Each of the six rotors in a hand-operated solar switch carries two live spring blades, and this part lies between them as spacer and as barrier against the arc, with about 138 V across each open gap. About the rotor's axis and middle plane, a 10 mm square rod (2.5 mm corners) passes through; the blades are 0.5 mm thick with inner faces 1.1 mm apart, and have 6.4 mm wide arms and a 19 mm round eye with a 12 mm square hole; their contact ends begin at radius 13.6 mm; and two cheeks of glass-filled PA6, 2.1 mm apart, are joined to the part. Fixed contact tongues, 1.6 mm thick, begin at radius 14.5 mm and stand square to the arms when the switch is open; 600,000 parts are needed a year.

With the switch open, a tongue is only 14.5 - 9.5 = 5 mm from the blade's eye. An arc that took this short way would cancel the long gap to the blade's end. The shield therefore fills the space between the cheeks out to a 13 mm radius. That puts 3.4 mm of plastic beyond the eye's seat, and it is welded to both cheeks, so the arc must go round, about 14.5 mm. The rim still clears the tongues by 1.5 mm.

Glass-filled PA6 gives off gas in an arc, which helps to cool it, and it welds to cheeks of the same plastic. The weld is ultrasonic. Flat faces would not join soundly, and an open joint would give the arc its 5 mm way back. Each face therefore has two ridges, 0.4 mm high and 0.8 mm wide at the foot, which melt as the cheeks are pressed home to 2.1 mm apart. They run at 11.4 mm radius from arm to arm, and stop 0.8 mm short of the arms to keep the melt off them.

Each face has a seat 0.5 mm deep for a blade. The 1.1 mm web left between them holds the blades 0.5 mm closer than a tongue is thick, and this is what loads the contacts. Round the 10.2 mm square hole a land 0.8 mm wide stays at full height and keeps the live eyes off the rod.

The part in build123d (millimetres):

```python
"""Arc shield. It fills the slot up to the blades' ends, and spaces the two blades 0.5 closer than a tongue is thick."""

from build123d import *

ROD = (10, 10, 2.5)
ROD_PLAY = 0.1
ROD_LAND = 1
SHIELD_R = 13
ARC_SLOT = 2.1
BLADE_R, BLADE_W, BLADE_EYE_D, BLADE_T = 18.2, 6.4, 19, 0.5
FLARE_W = 4.6
MELT_RIDGE_H, MELT_RIDGE_R, MELT_RIDGE_GAP = 0.4, 11.4, 8  # for the weld to the cheeks; the gap is for a blade's arm


def level(z):
    return Plane.XY.offset(z)


def grown(rounded, by):
    """Width, height and corner radius of a rounded rectangle, larger all round."""
    return rounded[0] + 2 * by, rounded[1] + 2 * by, max(rounded[2] + by, 0.5)


def blade_middle(play=0, reach=BLADE_R - FLARE_W):
    """A blade's eye and arms, or with play the room for them. A land of plastic keeps the eye off the rod."""
    with BuildSketch() as middle:
        Rectangle(2 * reach, BLADE_W + 2 * play)
        Circle(BLADE_EYE_D / 2 + play)
        fillet([v for v in vertices() if abs(v.X) < BLADE_EYE_D / 2 and abs(abs(v.Y) - BLADE_W / 2 - play) < 0.01], 2)
        RectangleRounded(*grown(ROD, ROD_LAND - play), mode=Mode.SUBTRACT)
    return middle.sketch


def melt_ridges():
    """A ring, square on edge: its corners stand out of both faces as ridges, and melt in the weld."""
    with BuildPart() as ridges:
        with BuildSketch(Plane.XZ):
            with Locations((MELT_RIDGE_R, 0)):
                RegularPolygon(ARC_SLOT / 2 + MELT_RIDGE_H, 4)
        revolve(axis=Axis.Z)
        Box(2 * SHIELD_R, MELT_RIDGE_GAP, 2 * ARC_SLOT, mode=Mode.SUBTRACT)
    return ridges.part


with BuildPart() as shield:
    with BuildSketch():
        Circle(SHIELD_R)
        RectangleRounded(*grown(ROD, ROD_PLAY), mode=Mode.SUBTRACT)
    extrude(amount=ARC_SLOT / 2, both=True)
    with BuildSketch(level(-ARC_SLOT / 2), level(ARC_SLOT / 2 - BLADE_T)):
        add(blade_middle(ROD_PLAY))
    extrude(amount=BLADE_T, mode=Mode.SUBTRACT)
    add(melt_ridges())

result = shield.part
```
